Design the link that screws on to a cylinder's piston rod and moves a load plate, while letting the two sit slightly out of line. Datum: the plate's rear face, measured backward.

- Piston rod: M16 x 1.5, 32 mm long. A lock nut takes the last 12 mm and bears on the link at 37 mm. The rod cannot turn, so the link is turned by a spanner.
- Flange: 23 mm bore from 9 to 15 mm. The link is put in from the plate's side.
- Two greased bronze seats, dished to R30, hold the link and slide sideways on their flat backs. The washer has its pole at 6 mm and a 22 mm bore; the pad has its pole 4 mm inside the plate.
- The pocket round the washer is 36 mm wide.
- Movement: 2.5 mm to every side and 1 degree. At full stroke the payload sinks the plate by 2 mm and tilts it by 0.4 degrees.
- Thrust: 7 kN, push and pull.
- 1,200 a year.

Between the two seats the stud carries a lens-shaped collar, 10 mm from pole to pole, with an R30 face each way. It can tilt and turn under push or pull. At 30.5 mm across, it keeps 2.75 mm of room in the pocket.

The neck is 21.7 mm, because it has to pass the washer's 22 mm bore. It ends 1 mm short of the flange, so it can move over the flange's face. From there a waist of 18 mm runs through the bore with 2.5 mm all round. A tilt of 1 degree about the collar's middle takes 0.23 mm of that at the bore's far end, so the link cannot reach both limits at once. The payload's 2 mm and 0.4 degrees need 2.1 mm at most, and fit.

The thread is 20 mm deep and ends before the waist, but its 14.5 mm drilling runs on through it. That leaves 89 mm² and 78 MPa at 7 kN, with R1.5 at both ends of the waist. Tempered 42CrMo4 carries this through many reversals.

The stud is turned from bar. A 19 mm hexagon is then milled over the first 12 mm for the spanner.

The part in CadQuery (millimetres):

```python
"""Coupling stud. z = 0 is the face of the hexagon, which takes the piston rod. It lies 37 mm behind the plate's rear face, and z runs toward the plate."""

from math import cos, radians, sqrt, tan
import cadquery as cq

LEAD_IN = 0.3  # chamfer at the mouth of the thread
TAP_DRILL = {6: 5, 8: 6.8, 10: 8.5, 16: 14.5, 30: 28.5}
DRILL_ANGLE = 118
FLANGE_T = 15
FLANGE_BORE = 23
POCKET_DEPTH = 9  # from the face that lies on the plate
STUD_OUT = 22  # beyond the flange
NECK_D = 21.7
NECK_L = 21  # ends short of the flange, and so can pass over its face
HEX_AF = 19
HEX_L = 12
HEX_CHAMFER = 1
FLOAT = 2.5  # to every side
WAIST_D = FLANGE_BORE - 2 * FLOAT  # inside the flange's bore; it bears 78 MPa at full thrust
WAIST_R = 1.5
SPHERE_R = 30  # of the collar's faces and their seats, Ra 0.8
COLLAR_D = 30.5
COLLAR_T = 10  # from pole to pole
PISTON_THREAD = 16  # M16 x 1.5, piston rod of ISO 15552 size 63
PISTON_THREAD_DEPTH = 20  # ends before the waist; the other 12 of that rod's thread carry its lock nut
PISTON_DRILL_DEPTH = 34.5
WASHER_POLE = 3  # from its flat back to the pole of its sphere
COLLAR_START = STUD_OUT + FLANGE_T - POCKET_DEPTH + WASHER_POLE
STUD_L = COLLAR_START + COLLAR_T


def point_length(d):
    """Length of a twist drill's point."""
    return d / 2 / tan(radians(DRILL_ANGLE / 2))


def sphere_drop(d):
    """How far a spherical face of the coupling lies behind its pole at the diameter d."""
    return SPHERE_R - sqrt(SPHERE_R**2 - (d / 2) ** 2)


def blind_hole(d, depth, drill=None, drill_depth=None):
    """The room of a hole with its chamfer and drill point, from z = 0 downward. A tapped or reamed one ends in its smaller, deeper drilling."""
    if drill:
        bottom = [(0, -drill_depth - point_length(drill)), (drill / 2, -drill_depth), (drill / 2, -depth)]
    else:
        bottom = [(0, -depth - point_length(d))]
    return (
        cq.Workplane("XZ")
        .polyline([(0, 0), *bottom, (d / 2, -depth), (d / 2, -LEAD_IN), (d / 2 + LEAD_IN, 0)])
        .close()
        .revolve(360, (0, 0, 0), (0, 1, 0))
    )


neck, waist, collar = NECK_D / 2, WAIST_D / 2, COLLAR_D / 2
root = (waist, COLLAR_START + sphere_drop(WAIST_D))
rim_rear, rim_front = (collar, COLLAR_START + sphere_drop(COLLAR_D)), (collar, STUD_L - sphere_drop(COLLAR_D))
mid_rear = ((waist + collar) / 2, COLLAR_START + sphere_drop(waist + collar))
mid_front = (collar / 2, STUD_L - sphere_drop(collar))
tapped = blind_hole(PISTON_THREAD, PISTON_THREAD_DEPTH, TAP_DRILL[PISTON_THREAD], PISTON_DRILL_DEPTH)

stud = (
    cq.Workplane("XZ")
    .moveTo(0, 0)
    .lineTo(neck - HEX_CHAMFER, 0)
    .lineTo(neck, HEX_CHAMFER)
    .lineTo(neck, NECK_L)
    .lineTo(waist, NECK_L)
    .lineTo(*root)
    .threePointArc(mid_rear, rim_rear)
    .lineTo(*rim_front)
    .threePointArc(mid_front, (0, STUD_L))
    .close()
    .revolve(360, (0, 0, 0), (0, 1, 0))
    # Both ends of the waist
    .edges(cq.selectors.RadiusNthSelector(0))
    .fillet(WAIST_R)
)

# Flats for a spanner of 19
flats = (
    cq.Workplane("XY")
    .transformed(rotate=(0, 0, 30))
    .circle(collar)
    .polygon(6, HEX_AF / cos(radians(30)))
    .extrude(HEX_L)
)

result = stud.cut(flats).cut(tapped.rotate((0, 0, 0), (1, 0, 0), 180))
```
